A bought drone propeller has a carbon skin on a foam core, which screw heads would crush. This part lies on the hub, under the heads.

All sizes are about the propeller's axis:
- Hub: 38 mm across, with a 15.1 mm centre bore.
- Four M3 socket screws on a 23 mm circle, heads 5.5 mm across.
- On upright motors the hub pulls against this part with up to 73 N.
- It turns at 3,250 rpm, so it has to be balanced by its shape.
- Dew and crop chemicals.
- It comes off with each propeller change.
- We use 800 a year.

What counts is the area pressing on the hub. Four bare screw heads offer about 63 mm². A 32 mm disc offers about 590 mm² after its holes and the hub's own bore are taken off. It reaches 1.75 mm beyond the heads and stays 3 mm inside the hub's edge.

It is flat, so I cut it by laser from 2 mm 6061 sheet, with four 3.4 mm holes and a 9 mm hole in the middle. All are symmetrical about the axis, which keeps it balanced.

Tumbling takes off the burr, which could otherwise cut into the carbon skin, and black anodising protects the plate from the chemicals.

The part in CadQuery (millimetres):

```python
"""Cap plate."""

import cadquery as cq

CLEAR = {2: 2.4, 3: 3.4, 4: 4.5, 5: 5.5}  # clearance holes, by thread
PLATE_T = 2
SHAFT_BORE = 9
PROP_PCD = 23
CAP_PLATE_D = 32

result = (
    cq.Workplane("XY")
    .circle(CAP_PLATE_D / 2)
    .circle(SHAFT_BORE / 2)
    .polarArray(PROP_PCD / 2, 0, 360, 4)
    .circle(CLEAR[3] / 2)
    .extrude(PLATE_T)
)
```
